- Rear half of the cover on a robot's fork-shaped elbow; 30 a year.
- Datum: middle of the elbow's pitch axis; "up" is toward the fork's arch.
- The front half meets it on the plane through the pitch axis.
- A tongue 60 mm thick, 55 mm in radius, swings between the fork's legs. Its 72 mm bearing seats reach 32.5 mm off centre.
- M3 threads: in two cheeks, 49 mm off centre, 23 behind and 53 up; in a housing's rear face, 16.5 behind, 40.5 to each side and 64 up.
- Leads inside reach 51 mm behind.
- A removable band covers the crown. Its edge stands 32 mm behind the datum above 102 up, and slopes from there to the seam at 74 up.
- Two round caps, 86 mm with a 76 mm neck, sit 60 mm off centre and are held between the halves.
- Loads: hands only. Dry room.
- Printer: 220 × 220 × 250 mm.

The shell only covers, so it is printed in ABS with 2.5 mm walls. It is 214 mm tall, 120 wide and 54 deep, which fits the printer in one piece and leaves 0.5 mm behind the leads.

The slot between the legs is 62 mm wide and its roof lies 57 mm from the axis. That leaves the tongue 1 mm at each face and 2 mm at its rim. Round openings of 74 mm in the slot's walls clear the bearing seats by 1 mm.

Four bosses run from the wall to the metal: two to the housing, one to each cheek. Each has a 5 mm floor under a 6.6 mm well, so the screw heads lie deep and the screws stay short.

The outer openings are dovetailed half rounds. They close on the caps' necks when the halves meet, so the caps need no screws. Edges stand 0.15 mm back from each seam to allow for the print's scatter.

The model, in build123d:

```python
"""Elbow rear shell."""

import math
from collections import defaultdict, namedtuple
from functools import cache
from types import SimpleNamespace as Sizes
from build123d import *

ELBOW_OFFSET = 100
WALL = 2.5
SEAM = 0.15  # each cover stands back from its seam by this much
RUN = 1  # between covers that turn against each other
EDGE = 0.4
CLEAR = {2: 2.4, 2.5: 2.9, 3: 3.4, 4: 4.5, 5: 5.5, 6: 6.6, 8: 9}
BOSS = Sizes(d=10, well=6.6, floor=5)
TONGUE_SIDE = 3
GT2 = Sizes(name="2GT", pitch=2, line=0.25, back=0.76, deep=0.75, groove=0.56, corner=0.15)
GT3 = Sizes(name="3GT", pitch=3, line=0.38, back=1.27, deep=1.15, groove=0.9, corner=0.3, idler=10)
GT5 = Sizes(name="5GT", pitch=5, line=0.57, back=1.88, deep=1.95, groove=1.5, corner=0.6, idler=15)
MR95 = Sizes(name="MR95", d=5, D=9, B=3, grams=0.6, flange=0)
MR126 = Sizes(name="MR126", d=6, D=12, B=4, grams=2, flange=0)
B6805 = Sizes(name="6805", d=25, D=37, B=7, grams=22, flange=0)
B6807 = Sizes(name="6807", d=35, D=47, B=7, grams=29, flange=0)
B6808 = Sizes(name="6808", d=40, D=52, B=7, grams=33, flange=0)
B6816 = Sizes(name="6816", d=80, D=100, B=10, grams=150, flange=0)
F698 = Sizes(name="F698", d=8, D=19, B=6, grams=8, flange=22)
MOTOR_25 = Sizes(name="25", d=25, long=15, rotor=14, bore=6, watts=50, torque=0.063, grams=(18, 7))
MOTOR_38 = Sizes(name="38", d=38, long=15, rotor=22, bore=7, watts=50, torque=0.2, grams=(55, 25))
MOTOR_50 = Sizes(name="50", d=50, long=18, rotor=29, bore=7, watts=150, torque=0.42, grams=(110, 45))
ENCODER = Sizes(name="Motor encoder", d=37, long=7, screws=(3, 14.5), thread=6.5)
SMALL_ENCODER = Sizes(name="Small motor encoder", d=24, long=6, screws=(2, 9), thread=4.5)
BRAKE_HUB, SMALL_BRAKE_HUB = Sizes(square=12, long=5, d=7, flat=3), Sizes(square=8, long=4, d=5, flat=2.2)
BRAKE_26 = Sizes(d=26, long=14, bore=12, hub=SMALL_BRAKE_HUB, encoder=SMALL_ENCODER, torque=0.06, screws=(2, 11), grams=30)
BRAKE_39 = Sizes(d=39, long=14, bore=19, hub=BRAKE_HUB, encoder=SMALL_ENCODER, torque=0.25, screws=(2.5, 16.5), grams=80)
BRAKE_48 = Sizes(d=48, long=14, bore=19, hub=BRAKE_HUB, encoder=ENCODER, torque=0.5, screws=(3, 21), grams=125)
Stage = namedtuple("Stage", "belt pinion wheel width idler_at idler_press idler_side", defaults=(0, 0, 0))
J1 = Sizes(
    name="J1", gap=27, sheet=3, main=B6816, small=F698, motor=MOTOR_50, brake=BRAKE_48, lip=2, seat_screws=(4, 6),
    bore=53, ends=(-37, 54), end_screws=(5, 8, 34.5), collar=(4, 6, 46), spoke=7, skirt=5, window=6, head=165,
    shafts=[(26, -91.4), (88, -74), (92, -6)],
    stages=[Stage(GT5, 18, 90, 30), Stage(GT3, 16, 64, 15, 18, 5.8, -1), Stage(GT3, 16, 64, 15, 25, 9.7, 1)],
    post=(14, 5), posts=[(-84, -40), (-30, -92), (80, 52), (-10, 92), (-80, 52)], wall=None, foot=None, cover_screws=[],
    outline=[(-30, -92, 12), (26, -92, 25), (90, -76, 26), (96, -6, 24), (62, 98, 14), (-72, 98, 14), (-84, -40, 12)],
    boards=[(-48, 90), (30, 90)], guard=None)
J4 = Sizes(
    name="J4", gap=24, sheet=3, main=B6808, small=F698, motor=MOTOR_50, brake=BRAKE_48, lip=1.5, seat_screws=(3, 4),
    bore=20, ends=(-45, 45), end_screws=(4, 6, 16), collar=(3, 8, 25), spoke=5, skirt=10, window=11, head=0,
    shafts=[(-101.7, 0), (-163, 0), (-263.5, 0)],
    stages=[Stage(GT5, 18, 62, 25), Stage(GT3, 16, 72, 15, 14, 9.3, 1), Stage(GT3, 16, 72, 15, 26, 8.9, 1)],
    wall=Sizes(y=42, thick=6, first=-290, pitch=32, ribs=7, screw=3), foot=Sizes(x=-298, thick=8, y=53, z=16, screw=5),
    cover_screws=[(-280, 50), (-180, 48), (-86, 42), (-280, -50), (-180, -48), (-86, -42)], tongue=55, neck=(-56, 40, 55),
    outline=[(-294, -44, 3), (-280, -50, 5), (-180, -48, 5), (-86, -42, 5), (-61, -46.5, -10), (-39, -46.5, -10), (0, 0, 50), (-39, 46.5, -10),
             (-61, 46.5, -10), (-86, 42, 5), (-180, 48, 5), (-280, 50, 5), (-294, 44, 3)],
    boards=[(-198, 0)], guard=Sizes(room=(0, 0, 48), port=(-66, -28)))
J6 = Sizes(
    name="J6", gap=19, sheet=3, main=B6805, small=F698, motor=MOTOR_38, brake=BRAKE_39, lip=1.5, seat_screws=(3, 4),
    bore=12, ends=(-39, 39), end_screws=(3, 4, 9.6), collar=(3, 4, 17.5), spoke=3.5, skirt=5, window=8, head=0,
    shafts=[(-84, 0), (-135, 0), (-229.5, 0)],
    stages=[Stage(GT3, 18, 81, 15), Stage(GT3, 16, 50, 6, 16, 4.9, 1), Stage(GT3, 16, 50, 6, 24, 4.5, 1)],
    wall=Sizes(y=37, thick=6, first=-258, pitch=27, ribs=7, screw=3), foot=Sizes(x=-266, thick=8, y=44, z=12, screw=4),
    cover_screws=[(-250, 45), (-170, 42), (-68, 36), (-250, -45), (-170, -42), (-68, -36)], tongue=47, neck=(-47, 32, 41),
    outline=[(-262, -39, 3), (-250, -45, 5), (-170, -42, 5), (-68, -36, 5), (-52, -38.5, -10), (-36, -38.5, -10), (0, 0, 42), (-36, 38.5, -10),
             (-52, 38.5, -10), (-68, 36, 5), (-170, 42, 5), (-250, 45, 5), (-262, 39, 3)],
    boards=[(-170, 0)], guard=Sizes(room=(0, 0, 40), port=(-55, -20.5)))
FOLD_28 = Sizes(d=28, long=47, stages=3, ratio=51, rated=4, grams=140, shaft=6, pilot=14, front=(2.5, 11.8), rear=(2.5, 10), bearing=MR126, leg_screw=3,
                motor=MOTOR_25, journal=MR95, brake=BRAKE_26, stage=Stage(GT2, 18, 18, 6), axle=4)
J5 = Sizes(
    name="J5", main=B6807, fold=FOLD_28, at=(40.5, -14.5), motor_at=(38.7, 15.5), slide=(0, 2.5), ear=8, feet=[(22, -103), (19, 90)], stage=Stage(GT3, 20, 64, 20), spoke=3.5, skirt=0, bore=13,
    end_screws=(4, 4, 13.2), rear=-16.5, front=24.5, half=27, retainer=(3, [(-21.5, 21.5), (-19, -23.5), (19, -23.5), (15, 26)]), pitch=J4, offset=ELBOW_OFFSET,
    band=Sizes(along=(-10, 14), high=36, seats=(27, 27)), board=(-32.5, -4), flange=(100, 55, 74, 76), link=J6)
CHEEK = {"J2": 4, "J4": 4, "J6": 3}
ELBOW = Sizes(name="Elbow", roll=J5, wide=60, thick=54, edge=9, cap=86, band=[(-32, 170), (-32, 102), (40, 38), (40, 170)], leg_screws=[(-23, 53)])
CAP = Sizes(high=5, neck=10, bevel=2.5)


def polar(r, degrees, centre=(0, 0)):
    return centre[0] + r * math.cos(math.radians(degrees)), centre[1] + r * math.sin(math.radians(degrees))


def heading(a, b):
    return math.degrees(math.atan2(b[1] - a[1], b[0] - a[0]))


def around(wheels):
    """The face inside a string laid anticlockwise round circles (x, y, r); a negative radius presses in from outside."""
    normals = [heading(a, b) - math.degrees(math.acos((a[2] - b[2]) / math.dist(a[:2], b[:2]))) for a, b in zip(wheels, wheels[1:] + wheels[:1])]
    with BuildSketch() as sketch:
        with BuildLine():
            for k, (a, b) in enumerate(zip(wheels, wheels[1:] + wheels[:1])):
                on, off = normals[k - 1], normals[k]
                wrap = (off - on) % 360 if a[2] > 0 else -((on - off) % 360)
                if a[2]:
                    ThreePointArc(polar(a[2], on, a), polar(a[2], on + wrap / 2, a), polar(a[2], off, a))
                Line(polar(a[2], off, a), polar(b[2], off, b))
        make_face()
    return sketch.sketch


def rounded(points):
    """An anticlockwise polygon of corners (x, y) or (x, y, radius)."""
    wheels = []
    for before, here, after in zip(points[-1:] + points[:-1], points, points[1:] + points[:1]):
        turn = (heading(here, after) - heading(before, here) + 180) % 360 - 180
        r = math.copysign(here[2], turn) if len(here) > 2 else 0
        wheels.append((*polar(r / math.cos(math.radians(turn / 2)), heading(before, here) + turn / 2 + 90, here), r))
    return around(wheels)


def grown(sketch, by):
    return Face(sketch.face().outer_wire().offset_2d(by, kind=Kind.INTERSECTION))


def disc(d, at=(0, 0)):
    with BuildSketch() as sketch:
        with Locations(at):
            Circle(d / 2)
    return sketch.sketch


def pad(sketch, start, end, plane=Plane.XY, mode=Mode.ADD):
    """Extrudes a sketch, or several, between two heights over a plane."""
    faces = [plane.offset(start) * f for s in (sketch if isinstance(sketch, list) else [sketch]) for f in s.faces()]
    extrude(faces, amount=abs(end - start), dir=plane.z_dir * math.copysign(1, end - start), mode=mode)


def pocket(sketch, start, end, plane=Plane.XY):
    pad(sketch, start, end, plane, Mode.SUBTRACT)


FAR = 500
SIDE = Plane.XZ  # side outlines are drawn in x and z; heights over this plane run toward -y, the arm's right


def screw_bosses(spots, seat, way, plane, limit):
    """Bosses that run from a cover's wall to a seat on the frame."""
    with BuildPart() as bosses:
        pad([disc(BOSS.d, p) for p in spots], seat, way * FAR, plane)
        add(limit, mode=Mode.INTERSECT)
    return bosses.part


def screw_wells(spots, seat, way, plane):
    pocket([disc(CLEAR[3], p) for p in spots], seat, seat + way * BOSS.floor, plane)
    pocket([disc(BOSS.well, p) for p in spots], seat + way * BOSS.floor, way * FAR, plane)


def plate_face(box):
    return box.gap + box.sheet


def tongue_half(box):
    return plate_face(box) + TONGUE_SIDE


def cheek_face(box):
    return box.ends[1] + CHEEK[box.name]


@cache
def yoke_body(roll_offset, wide, thick, edge):
    with BuildPart() as body:
        pad(around([(0, -FAR, wide), (0, roll_offset, wide)]), -FAR, FAR, Plane.YZ)
        pad(around([(0, 0, thick), (0, FAR, thick)]), -FAR, FAR, SIDE, Mode.INTERSECT)
        fillet(creases(body.part), edge)
    return body.part


def creases(solid):
    """The edges at which two faces meet at an angle."""
    faces = defaultdict(list)
    for face in solid.faces():
        for edge in face.edges():
            faces[edge].append(face)
    return [e for e, f in faces.items() if len(f) == 2 and f[0].normal_at(e @ 0.5).dot(f[1].normal_at(e @ 0.5)) < 0.95]


def yoke_skin(yoke, inset):
    return yoke_body(yoke.roll.offset, yoke.wide - inset, yoke.thick - inset, yoke.edge - inset)


def yoke_throat(box, more):
    half, roof = tongue_half(box) + RUN + more, box.tongue + 2 * RUN + more
    return rounded([(half, -FAR), (half, roof, 4 + more), (-half, roof, 4 + more), (-half, -FAR)])


def cap_seats(d, wide):
    """Dovetailed openings on both sides, which trap the round caps."""
    r = (d - CAP.neck) / 2 + 0.3
    with BuildPart() as seats:
        for s in (1, -1):
            points = [(0, s * (wide - WALL - 0.1)), (r + WALL - 0.9, s * (wide - WALL - 0.1)), (r, s * (wide - 1)), (r, s * (wide + 1)), (0, s * (wide + 1))]
            revolve(rounded(points), Axis.Y)
    return seats.part


def arch_seam(yoke):
    with BuildPart() as seam:
        add(yoke_skin(yoke, -1))
        pad(disc(2 * FAR), -2 * SEAM, 2 * SEAM, SIDE, Mode.INTERSECT)
        add(yoke_skin(yoke, EDGE), mode=Mode.SUBTRACT)
    return seam.part


def yoke_wall(yoke):
    box = yoke.roll.pitch
    with BuildPart() as room:
        add(yoke_skin(yoke, WALL))
        pocket(yoke_throat(box, WALL), -FAR, FAR, Plane.YZ)
    with BuildPart() as wall:
        add(yoke_skin(yoke, 0))
        pocket(yoke_throat(box, 0), -FAR, FAR, Plane.YZ)
        add(room.part, mode=Mode.SUBTRACT)
        pocket(disc(2 * (seat_radius(box) + RUN)), -leg_inside(yoke.roll), leg_inside(yoke.roll), SIDE)
        add(cap_seats(yoke.cap, yoke.wide), mode=Mode.SUBTRACT)
        add(arch_seam(yoke), mode=Mode.SUBTRACT)
    return wall.part


def seat_pilot(box):
    return box.main.D + 5


def seat_circle(box):
    return seat_pilot(box) / 2 + 1.3 * box.seat_screws[0]


def seat_radius(box):
    return math.ceil(seat_circle(box) + box.seat_screws[0]) + (box is J1) * 2


def leg_inside(roll):
    return tongue_half(roll.pitch) + RUN + WALL + 1


def housing_floor(roll):
    return roll.pitch.tongue + 2 * RUN + WALL + 1 - roll.offset


def shell_screws(roll):
    return [(s * (roll.pitch.ends[1] - 4.5), housing_floor(roll) + 3.5) for s in (1, -1)]


def flange_hub(roll):
    return roll.main.d + 6


yoke = ELBOW
side = -1

roll = yoke.roll
spots, seat = [(x, y + roll.offset) for x, y in shell_screws(roll)], roll.front if side > 0 else roll.rear
with BuildPart() as opening:
    pad(grown(rounded(yoke.band), SEAM), -FAR, FAR, SIDE)
    pocket(yoke_throat(roll.pitch, WALL + 1), -FAR, FAR, Plane.YZ)
with BuildPart() as shell:
    add(yoke_wall(yoke))
    pocket(disc(2 * FAR), side * SEAM, -side * FAR, Plane.YZ)
    add(opening.part, mode=Mode.SUBTRACT)
    add(screw_bosses(spots, seat, side, Plane.YZ, yoke_skin(yoke, WALL / 2)))
    screw_wells(spots, seat, side, Plane.YZ)
    if side > 0:
        pocket(disc(flange_hub(roll) + 2 * RUN, (0, roll.offset)), 0, FAR, Plane.YZ)
    elif yoke.leg_screws:
        for s in (1, -1):
            add(screw_bosses(yoke.leg_screws, s * cheek_face(roll.pitch), s, SIDE, yoke_skin(yoke, WALL / 2)))
            screw_wells(yoke.leg_screws, s * cheek_face(roll.pitch), s, SIDE)

result = shell.part
```
